A round floor robot needs a lid over its dust bin; 100,000 a year. Origin: body axis on the deck's top face, x forward, z up, mm.

- It lies on the deck inside a rim of radius 162.2, flush with a front panel 2.4 high.
- The panel's edge runs at x 47.4 out to y ±111, then slants back to about x 11 at y ±136.
- A turret, 88 across at the deck and 20.4 high, stands at x 47; the lid swings up over it.
- Pivot seats 5.4 wide lie under the panel at x 58, z -4.6, from |y| 91.9 to 96.9.
- The 2.4 thick deck has slots at x 35.1 to 58, |y| 71.3 to 84.9, widening at x 54.8 to 61.9 out to |y| 91.9.
- Deck recesses 1.2 deep are free at x 1.6 to 39.9, |y| 69.4 to 103.4.
- A fingertip lifts the rear edge over a recess 3 deep and 45 wide.
- It opens to upright and stays there by itself.

The pivots lie 11 mm ahead of the seam, under the panel, so the lid needs arms that swing round the panel's edge. Each is a bow about the pivot with an inner radius of 13.1. The panel's upper corner is 12.7 from the pivot, so it clears by 0.4.

A spoke joins each bow to a 5 mm pin. At 90° the spoke's back meets the underside of the deck. The plate's middle then stands about 6 mm ahead of the pivot, past balance, and the lid stays up.

The plate is 2.4 mm PC-ABS, moulded, with a slide on each side for arm and pin. Pads 1.1 thick spread the arms' load into it. Slots core out spokes and bows, drawn by the same slides. The bows are 5.3 thick and 13 wide: with slots only 2 deep, the 11 mm behind them would sink and form voids. So each bow has four slots 10.6 deep, which leave a web of 2.4; the last lies at 249°, next to the spoke. The spoke's own slot runs on through the bow and leaves about 1.7 below it. If it ended at the bow's inner face, the crossing of the two would be solid, 5.4 by 5.8. The lower front edge is bevelled, because a square one would strike the panel as it rises.

At the rear the lip thins to 1.4, which leaves 4 mm for a fingertip. Five shallow grooves run beside each slanted seam.

The part in FreeCAD (millimetres):

```python
"""Lid. Here z = 0 is the floor under the robot; the deck's top face lies at z = 77.6."""

import math
import FreeCAD as App
import Part
from FreeCAD import Vector

WALL = 2.4  # main walls, and the web behind the arms' slots
DRAFT = 0.6  # degrees, on every deep face
LEAN = math.tan(math.radians(DRAFT))
TOP_Z = 80
DECK_TOP = TOP_Z - WALL
DECK_Z = DECK_TOP - WALL
LID_R, SEAM = 161.5, 0.8
SEAM_X, SEAM_Y, STEP_X, STEP_Y = 47, 111, 11, 136
LID_RIBS, LID_RIB_PITCH = 5, 2.6
LID_TAB_W = 44
HINGE_X, HINGE_Z, HINGE_Y, HINGE_W = 58, 73, 71.6, 13
HINGE_PIN = 5
NECK_IN = 13.1
NECK_OUT = 18.5
NECK_ROOT = 35.5
SPOKE_END = 91.6
SPOKE_T = 5.8
ROOT_PAD, ROOT_PAD_T = (2, 39.5, 69.8, 103), 1.1  # spreads the load of a hinge arm into the lid
LIDAR_X = 47
TURRET_R, TURRET_SIDE_R, TURRET_CORNER_R = 39.5, 55, 31


def polar(radius, angle, about=Vector(0, 0, 0)):
    return about + Vector(radius * math.cos(math.radians(angle)), radius * math.sin(math.radians(angle)), 0)


def bearing_to(a, b):
    return math.degrees(math.atan2(b.y - a.y, b.x - a.x))


def arc(about, radius, start, end):
    return Part.Arc(*[polar(radius, angle, about) for angle in (start, (start + end) / 2, end)]).toShape()


def rect(x0, x1, y0, y1, radius=0):
    return polygon((x0, y0, radius), (x1, y0, radius), (x1, y1, radius), (x0, y1, radius))


def slot(a, b, width):
    bearing, radius = bearing_to(a, b), width / 2
    return Part.Wire([
        arc(a, radius, bearing + 90, bearing + 270),
        Part.LineSegment(polar(radius, bearing - 90, a), polar(radius, bearing - 90, b)).toShape(),
        arc(b, radius, bearing - 90, bearing + 90),
        Part.LineSegment(polar(radius, bearing + 90, b), polar(radius, bearing + 90, a)).toShape(),
    ])


def polygon(*corners):
    """Corners are (x, y), or (x, y, radius)."""
    points = [Vector(c[0], c[1], 0) for c in corners]
    turns = []
    for i, corner in enumerate(corners):
        point, radius = points[i], corner[2] if len(corner) == 3 else 0
        if not radius:
            turns.append([point])
            continue
        back = (points[i - 1] - point).normalize()
        ahead = (points[(i + 1) % len(points)] - point).normalize()
        half = back.getAngle(ahead) / 2
        reach = radius / math.tan(half)
        inward = (back + ahead).normalize()
        turns.append([point + back * reach, point + inward * (radius / math.sin(half) - radius), point + ahead * reach])
    edges = []
    for turn, following in zip(turns, turns[1:] + turns[:1]):
        if len(turn) == 3:
            edges.append(Part.Arc(*turn).toShape())
        edges.append(Part.LineSegment(turn[-1], following[0]).toShape())
    return Part.Wire(edges)


def both(shape):
    """A shape on the left, and its mirror image on the right."""
    return [shape, shape.mirror(Vector(0, 0, 0), Vector(0, 1, 0))]


def prism(outline, start, end):
    """The outline extruded from start to end."""
    return Part.Face(outline.translated(Vector(0, 0, start))).extrude(Vector(0, 0, end - start))


def tapered(outline, start, end, draft=DRAFT):
    """A prism that narrows on the way by the draft; outline(more) gives the outline grown by more."""
    inset = abs(end - start) * math.tan(math.radians(draft))
    wires = [outline(0).translated(Vector(0, 0, start)), outline(-inset).translated(Vector(0, 0, end))]
    return Part.makeLoft(wires, True, True)


def turret_outline(more=0):
    """A slightly squared circle."""
    off, reach = TURRET_SIDE_R - TURRET_R, TURRET_SIDE_R - TURRET_CORNER_R
    bend = 45 - math.degrees(math.asin(off * math.sin(math.radians(45)) / reach))  # half the angle of a side
    edges = []
    for angle in (0, 90, 180, 270):
        side = polar(-off, angle, Vector(LIDAR_X, 0, 0))
        corner = polar(reach, angle + bend, side)
        edges.append(arc(side, TURRET_SIDE_R + more, angle - bend, angle + bend))
        edges.append(arc(corner, TURRET_CORNER_R + more, angle + bend, angle + 90 - bend))
    return Part.Wire(edges)


def seam_side(shift):
    """What lies ahead of the stepped seam, grown by shift."""
    x, y = -shift, -shift * math.tan(math.radians((slant - 90) / 2))
    half = [(STEP_X + x, 180), (STEP_X + x, STEP_Y + y, 3 + shift), (SEAM_X + x, SEAM_Y + y, 5 - shift)]
    return polygon(*half, *[(c[0], -c[1], *c[2:]) for c in half[::-1]], (200, -180), (200, 180))


def top_plate():
    """The disc from which the lid is cut, with the turret's bevelled opening."""
    plate = Part.makeCylinder(LID_R, WALL, Vector(0, 0, DECK_TOP))
    plate = plate.makeFillet(1, [e for e in plate.Edges if e.BoundBox.ZMin > DECK_TOP + WALL / 2])
    plate = plate.cut(prism(turret_outline(6), DECK_TOP, TOP_Z))
    return plate.cut(tapered(lambda more: turret_outline(8.2 + more), TOP_Z, TOP_Z - 1.5, 58))


def hinge_cone(radius, start, end, lean=LEAN):
    """A drafted disc about the hinge's axis."""
    return Part.makeCone(radius, radius - lean * (end - start), end - start, hinge + Vector(0, 0, start))


def neck():
    """A hinge arm's bow, with the gusset at its root."""
    start, end, root = HINGE_Y, HINGE_Y + HINGE_W, DECK_TOP + 0.5
    bow = hinge_cone(NECK_OUT - 0.1, start, end).cut(hinge_cone(NECK_IN, start, end, -LEAN))
    bow = bow.common(Part.makeBox(HINGE_X, root, HINGE_W, Vector(0, 0, start)))
    top, foot = Vector(NECK_ROOT, DECK_TOP, 0), Vector(HINGE_X - NECK_OUT + 1, HINGE_Z - 1, 0)
    outline = polygon((NECK_ROOT, root), (top.x, top.y), (foot.x, foot.y), (HINGE_X - NECK_IN - 3, root))
    # only the gusset's slanting face is exposed, so the whole gusset leans with its draft
    inward = Vector(top.y - foot.y, foot.x - top.x, 0).normalize()
    gusset = Part.Face(outline.translated(Vector(0, 0, start))).extrude(inward * (LEAN * HINGE_W) + Vector(0, 0, HINGE_W))
    return bow.fuse(gusset)


def spoke():
    """The spoke is wider than the bow, and stops under the deck when the lid stands upright, just past its balance."""
    back = HINGE_X - (DECK_Z - HINGE_Z) - LEAN * (HINGE_W + 0.3)
    front, inset = back + SPOKE_T, LEAN * (SPOKE_END - HINGE_Y)
    # a wedge narrows along y, so it is turned to narrow along z
    bar = Part.makeWedge(back, HINGE_Y, -HINGE_Z, -HINGE_Z + inset, back + inset, front, SPOKE_END, 0, -inset, front - inset)
    bar.rotate(Vector(0, 0, 0), Vector(1, 0, 0), 90)
    hub = hinge_cone(SPOKE_T / 2, HINGE_Y, SPOKE_END)
    hub.rotate(hinge, Vector(0, 0, 1), -90)
    return bar.common(hinge_cone(NECK_OUT, HINGE_Y, SPOKE_END)).fuse(hub)


def hinge_arms():
    """Drawn lying on their sides, with the lid's x and z in the plane, then stood up."""
    arm = neck().fuse([spoke(), hinge_cone(HINGE_PIN / 2, SPOKE_END, SPOKE_END + 4.8)])
    # slots core out the bow and the spoke, whose slot runs on through the bow
    for angle in (180, 203, 226, 249):
        a, b = [polar(middle, angle + turn, hinge) for turn in (-6, 6)]
        arm = arm.cut(tapered(lambda more: slot(a, b, 2 + 2 * more), HINGE_Y + HINGE_W, HINGE_Y + WALL))
    a, b = Vector(HINGE_X + 0.55, HINGE_Z - 5.5, 0), Vector(HINGE_X + 0.55, HINGE_Z - NECK_OUT + 2.7, 0)
    arm = arm.cut(tapered(lambda more: slot(a, b, 2 + 2 * more), SPOKE_END, HINGE_Y + WALL))
    arms = [arm.mirror(Vector(0, 0, 0), Vector(0, 0, 1)), arm]  # left, right
    return [a.rotated(Vector(0, 0, 0), Vector(1, 0, 0), 90) for a in arms]


def swing_relief():
    """The lid's lower edge is bevelled where it rises past the front panel."""
    edge, y = SEAM_X - SEAM / 2, -SEAM_Y - 2
    corners = [Vector(edge - 1.1, y, DECK_TOP), Vector(edge + 0.1, y, DECK_TOP), Vector(edge + 0.1, y, DECK_TOP + 1.7)]
    return Part.Face(Part.makePolygon(corners + corners[:1])).extrude(Vector(0, -2 * y, 0))


slant = bearing_to(Vector(SEAM_X, SEAM_Y, 0), Vector(STEP_X, STEP_Y, 0))
hinge, middle = Vector(HINGE_X, HINGE_Z, 0), (NECK_IN + NECK_OUT) / 2

lid = top_plate().cut(prism(seam_side(SEAM / 2), DECK_Z, TOP_Z + 1))
lid = lid.cut(prism(rect(-170, -153, -LID_TAB_W / 2, LID_TAB_W / 2, 4), DECK_TOP, TOP_Z - 1.4))
for k in range(1, LID_RIBS + 1):
    start = Vector(SEAM_X - 3, SEAM_Y + 2.1 - k * LID_RIB_PITCH / abs(math.cos(math.radians(slant))), 0)
    lid = lid.cut(both(prism(slot(start, polar(37, slant, start), 1.3), TOP_Z - 0.4, TOP_Z)))

x0, x1, y0, y1 = ROOT_PAD
root_pad = tapered(lambda more: rect(x0 - more, x1 + more, y0 - more, y1 + more, 4 + more), DECK_TOP, DECK_TOP - ROOT_PAD_T, 30)
lid = lid.fuse(both(root_pad) + hinge_arms())
lid = lid.cut(swing_relief())

result = lid.removeSplitter()
Part.show(result)
```
